Please design the piece that calibrates a closed overload relay. It sits in a swinging link, rides on the edge of the dial's cam, and shifts the link by up to 0.8 mm either way when turned. After that it must never turn again.

Datum: the axis of the link's bore, and the link's front face.
- The bore is 4.5 mm in diameter and 2.5 mm deep. The piece is fitted from behind.
- The cam turns on an upright axis 7.8 mm behind the front face. The cam's edge meets the piece about 1 mm beyond that axis.
- At the 3.5 A setting the cam's edge reaches from 0.6 mm below the bore's axis to 2.4 mm above it.
- Springs press the piece sideways on the cam with up to 3 N.
- The cover's inner face is 0.3 mm in front of the link. A screwdriver reaches in through a slot 1.8 mm high and 3.4 mm long, centred on the bore's axis at the 3.5 A setting. Turning the dial down to 2.5 A swings the link, and moves the bore's axis 2.4 mm sideways and 1.2 mm up.

The air is at -20 to 55 °C. Quantity: 200,000 a year.

An eccentric gives a fine sideways shift from a simple turn, and a screwdriver can reach it through the cover. The follower pin stands 0.8 mm off the body's axis, so a quarter turn either way gives the 0.8 mm asked for. Over that half turn its centre drops no lower than the bore's axis, and so stays on the cam's edge.

- **Body:** 4.4 mm in diameter and 2.5 mm long. It turns in the 4.5 mm bore, and the gap takes the adhesive that locks it after calibration. The load tries to turn it with only 3 x 0.8 = 2.4 N mm. A 0.3 mm chamfer leads it in from behind. Until the adhesive sets, only friction keeps the screwdriver from pushing it out again backwards. I therefore have it calibrated with a screwdriver whose collar stops on the cover and lets the blade reach at most 1.2 mm past the cover's inner face, just short of the slot's floor at 0.3 + 1 = 1.3 mm.
- **Follower:** 2.2 mm thick and 6.3 mm long, so it reaches 1 mm past the cam's axis. At its root the stress is at most 3 x 6.3 / 1.05 = 18 MPa.
- **Slot:** 0.8 mm wide and 1 mm deep, right across the front face, so it takes the blade and also leads the adhesive into the gap. At 3.5 A the cover hides the gap, which lies 2.25 mm from the axis, while the cover's slot ends at 1.7 mm. A slot only 2.4 mm long would end 2.25 - 1.2 = 1.05 mm short of the gap. The adhesive would then have to creep between cover and link, and could glue the link fast. After calibration the relay lies on its back, and a needle puts a drop of thin adhesive in the middle of the slot, from where it runs to the gap at both ends. The gap takes π x 4.45 x 0.05 x 2.5 = 1.7 mm³, so a drop of 2 mm³ is enough. The slot holds 4.4 x 0.8 x 1 = 3.5 mm³, so the drop stays below the face and clear of the cover, 0.3 mm in front of the link.

I mould it in PBT-GF30, which hardly swells in damp air and so keeps the calibration.

CAD program (CadQuery, mm):

```python
"""Adjuster. An eccentric cam follower, turned to calibrate the relay and then locked with adhesive.

The origin lies on the bore's axis, 1.8 mm in front of the link's front face. +Y points to the back and +Z up.
"""

import cadquery as cq

LINK_Y = (1.8, 4.3)
DIAL_Y = 9.6
FOLLOWER_D = 2.2
ADJUSTER_D = 4.4
ECCENTRIC = 0.8

# The XZ workplane faces -Y, so negative extrusions run toward +Y.
body = (
    cq.Workplane("XZ", origin=(0, LINK_Y[0], 0))
    .circle(ADJUSTER_D / 2)
    .extrude(-(LINK_Y[1] - LINK_Y[0]))
    .faces("<Y")
    .edges()
    .chamfer(0.3)
)

follower = (
    cq.Workplane("XZ", origin=(0, LINK_Y[1], ECCENTRIC))
    .circle(FOLLOWER_D / 2)
    .extrude(-(DIAL_Y + 1 - LINK_Y[1]))
)

# The slot runs out at both edges, to lead the adhesive into the gap round the body.
slot = cq.Workplane("XZ", origin=(0, LINK_Y[0], 0)).rect(ADJUSTER_D + 1, 0.8).extrude(-1)

result = body.union(follower).cut(slot)
```
